This rotor carries two cassette hoppers, 0.23 kg each when full, and brings either over a pusher; 300 a year are built, for a dusty lab bench. Heights count from the deck below: a hub 63 mm wide, with a shoulder at 94 mm and a 56 mm neck above it, ends at 97 mm and takes two radial M4 screws at 57 mm, 53° either side of the line midway between the hoppers, driving with up to 2 N m. The hoppers stand 14° either side of the middle, centred at 94 mm radius, on feet 43.6 x 31 mm that hang at 22 mm height by keys 1.6 mm thick, 8 mm wide on the inner and 4 mm on the outer end; 2 mm side plates close their outer flanks, 16.5 mm from each hopper's middle, each on three 2.2 mm tapping screws: two 64.5 mm out from the axis along the flank, at 45 and 89 mm height, and one 118.9 mm out, at 56 mm. A pusher tooth 5.5 mm high enters from the axis and drives a cassette outward, its top at 8.5 mm; a fixed kerb 18 mm high, with a 1.2 mm pip, stands at 57 to 69 mm radius, and the surrounding wall at 124 mm.

Drum, arm and socket walls come as one ABS moulding, parted at the underside, since this many faces would be slow to machine 300 times a year.

The sockets are 44 mm long and 32.3 wide at the bottom. Draft is only 0.5°: over some 100 mm of height it opens a wall by 0.9 mm, where 1.5° would open it by 2.7 and let the hopper lean. Keyways of two widths end in ledges at 22 mm, so a hopper hangs clear of the deck and goes in one way round.

Below, each inner wall has a gap 7 mm high for the tooth, and each outer wall one of 11 mm for the cassette. The arm is cut away to 20 mm height above the kerb, 0.8 mm over its pip.

Drum and arm are cored from below, the drum to a 3 mm wall. At 35 mm radius, 2 N m puts 29 N on each drum screw, 2.4 MPa on the wall.

The model, in CadQuery:

```python
"""Carousel."""

import math
import cadquery as cq

CLEAR = {3: 3.4, 4: 4.5, 5: 5.5}  # ISO 273 clearance holes
wall = 3
deck_z = 203
kerb_rs, kerb_h = (57, 69), 18
drum_d = 70
drum_top = 300
hub_d = 56
splay, socket_wall = 14, 4.2
socket_in, socket_out, socket_half, socket_side = 72, 116, 15.8, 16.5  # takes a hopper tube 43.5 x 31 of 75 cassettes, on its foot
foot_size = (43.6, 31, 27)
key_ws, key_t, keyway_h, keyway_play = (8, 4), 1.6, 22, 0.2  # the inner key is the wider, so that a hopper goes in one way round
fan_top, fan_r, carousel_draft = 307, 122, 0.5
floor_gap, exit_gap = 1, 11  # over the deck
cheek_screws = [(64.5, 88), (64.5, 44), (118.9, 55)]
rim_post = (5.8, 11)
drum_screw_z, drum_screw_turn = 260, 53
tooth_rise = 5.5
tooth_way = 6


def polar(radius, turn):
    return radius * math.cos(math.radians(turn)), radius * math.sin(math.radians(turn))


def along_z(points, start, end, taper=0):
    return cq.Workplane("XY", origin=(0, 0, start)).polyline(points).close().extrude(end - start, taper=taper)


def both(size, middle=0):
    return middle - size / 2, middle + size / 2


def spun(profile):
    """Revolves (radius, z) points about the z axis."""
    return cq.Workplane("XZ").polyline(profile).close().revolve(360, (0, 0, 0), (0, 1, 0))


def in_socket(side, out, across):
    x, y = polar(out, splay)
    return x - across * math.sin(math.radians(splay)), side * (y + across * math.cos(math.radians(splay)))


def socket_rect(outs, acrosses, start):
    """A rectangle, square to the socket on the +y side."""
    plane = cq.Plane(origin=(0, 0, start), xDir=(*polar(1, splay), 0), normal=(0, 0, 1))
    return (
        cq.Workplane(plane)
        .center(sum(outs) / 2, sum(acrosses) / 2)
        .rect(outs[1] - outs[0], acrosses[1] - acrosses[0])
    )


def socket_block(outs, acrosses, start, end, taper):
    return socket_rect(outs, acrosses, start).extrude(end - start, taper=taper)


carousel_lean = math.tan(math.radians(carousel_draft))
drum_h = drum_top - deck_z
fan_h = fan_top - deck_z


def drum_r(height):
    return drum_d / 2 + (drum_h / 2 - height) * carousel_lean


def carousel_body():
    """Drum, arm and the walls of two sockets, drafted all round."""
    out, lug, deep = socket_out + socket_wall, socket_out - 9, key_t + keyway_play
    low, high = floor_gap, fan_h + 1

    body = along_z(
        [
            in_socket(-1, 10, socket_side),
            in_socket(-1, socket_in, socket_side),
            in_socket(-1, socket_in, -socket_half - 2),
            in_socket(1, socket_in, -socket_half - 2),
            in_socket(1, socket_in, socket_side),
            in_socket(1, 10, socket_side),
        ],
        low, high, carousel_draft,
    )
    divider = (
        cq.Workplane("XY", origin=((socket_in - 2 + fan_r) / 2, 0, low))
        .rect(fan_r - socket_in + 2, socket_wall)
        .extrude(high - low, taper=carousel_draft)
    )
    rim = along_z(
        [
            in_socket(side, radius, across)
            for radius, order in ((out, 1), (socket_out, -1))
            for side, across in ((-1, socket_side), (-1, -socket_half), (1, -socket_half), (1, socket_side))[::order]
        ],
        low, high, carousel_draft,
    )
    body = body.union(divider).union(rim)

    for post in (
        socket_block((lug, socket_out + 2), (-socket_half - 3.4, -socket_half), low, high, carousel_draft),
        socket_block((socket_out, socket_out + rim_post[0]), (socket_side - rim_post[1], socket_side), low, high, carousel_draft),
    ):
        body = body.union(post).union(post.mirror("XZ"))

    # the keyways widen upwards, with sharp corners
    keyway_rise = high - keyway_h
    widening = 2 * keyway_rise * carousel_lean
    for radii, width in zip(((socket_in - deep, socket_in + 1), (socket_out - 1, socket_out + deep)), key_ws):
        keyway_w = width + 3 * keyway_play
        keyway = (
            socket_rect(radii, both(keyway_w), keyway_h)
            .workplane(offset=keyway_rise)
            .rect(radii[1] - radii[0] + widening, keyway_w + widening)
            .loft(ruled=True)
        )
        body = body.cut(keyway).cut(keyway.mirror("XZ"))

    fan = (
        cq.Workplane("XZ")
        .polyline([(0, 0), (0, drum_h), (socket_in - 4, drum_h), (socket_in + 14, fan_h + 1), (fan_r + 4, fan_h - 17), (fan_r + 4, 0)])
        .close()
        .extrude(60, both=True)
        .edges("|Y")
        .edges(cq.selectors.NearestToPointSelector((socket_in + 14, 0, fan_h + 1)))
        .fillet(25)
    )
    drum = (
        spun([(0, floor_gap), (drum_r(floor_gap), floor_gap), (drum_r(drum_h), drum_h), (0, drum_h)])
        .faces(">Z")
        .edges()
        .fillet(1.5)
    )
    return body.intersect(fan).union(drum)


inner, arm_side = socket_in - socket_wall, socket_side - socket_wall + 0.6
carousel = carousel_body().cut(
    spun([
        (0, 0),
        (drum_r(0) - wall, 0),
        (drum_r(drum_h - wall) - wall, drum_h - wall),
        (hub_d / 2 + 0.2, drum_h - wall),
        (hub_d / 2 + 0.2, drum_h),
        (0, drum_h),
    ])
)

# the arm is cored from below
arm_core = along_z(
    [
        in_socket(-1, 20, arm_side),
        in_socket(-1, inner, arm_side),
        (inner / math.cos(math.radians(splay)), 0),
        in_socket(1, inner, arm_side),
        in_socket(1, 20, arm_side),
    ],
    0, drum_h - wall, carousel_draft,
).cut(spun([(0, 0), (drum_r(0) - 0.4, 0), (drum_r(0) + 0.5, drum_h), (0, drum_h)]))
carousel = carousel.cut(arm_core)

# clears the kerb
carousel = carousel.cut(
    spun([(drum_r(0) + 0.6, 0), (kerb_rs[1] + 1.2, 0), (kerb_rs[1] - 0.6, kerb_h + 2), (drum_r(0) + 0.9, kerb_h + 2)])
)

tooth_slot = socket_block((socket_in - 8, socket_in + 1), both(tooth_way + 2), 0, tooth_rise + 1.5, 1)  # the tooth's way
exit_slot = socket_block((socket_out - 1, fan_r + 2), both(foot_size[1] - 0.6), 0, exit_gap, 1)

# the cheek's plane lies on the drafted side of the arm and faces into it
cheek = cq.Location((0, 0, 0), (0, 0, 1), splay) * cq.Location((0, socket_side, floor_gap), (1, 0, 0), 90 + carousel_draft)
arm_holes = cq.Workplane(cq.Plane(cheek)).pushPoints(cheek_screws[:2]).circle(1.7 / 2).extrude(socket_wall)

# a blind hole that ends in the drill's point
rim_hole = cq.Workplane(cq.Plane(cheek)).pushPoints(cheek_screws[2:]).circle(1.7 / 2).extrude(8.3)
drill_point = cq.Workplane(
    obj=cq.Solid.makeCone(1.7 / 2, 0, 0.3 * 1.7).moved(cheek * cq.Location((*cheek_screws[2], 8.3)))
)

drum_screw_height = drum_screw_z - deck_z
drum_screw_hole = (
    cq.Workplane(
        cq.Plane(
            origin=(*polar(drum_r(drum_screw_height) + 1, drum_screw_turn), drum_screw_height),
            xDir=(*polar(1, drum_screw_turn + 90), 0),
            normal=(*polar(-1, drum_screw_turn), -carousel_lean),
        )
    )
    .circle(CLEAR[4] / 2)
    .extrude(wall + 2)
)

for tool in (tooth_slot, exit_slot, arm_holes, rim_hole, drill_point, drum_screw_hole):
    carousel = carousel.cut(tool).cut(tool.mirror("XZ"))

result = carousel
```
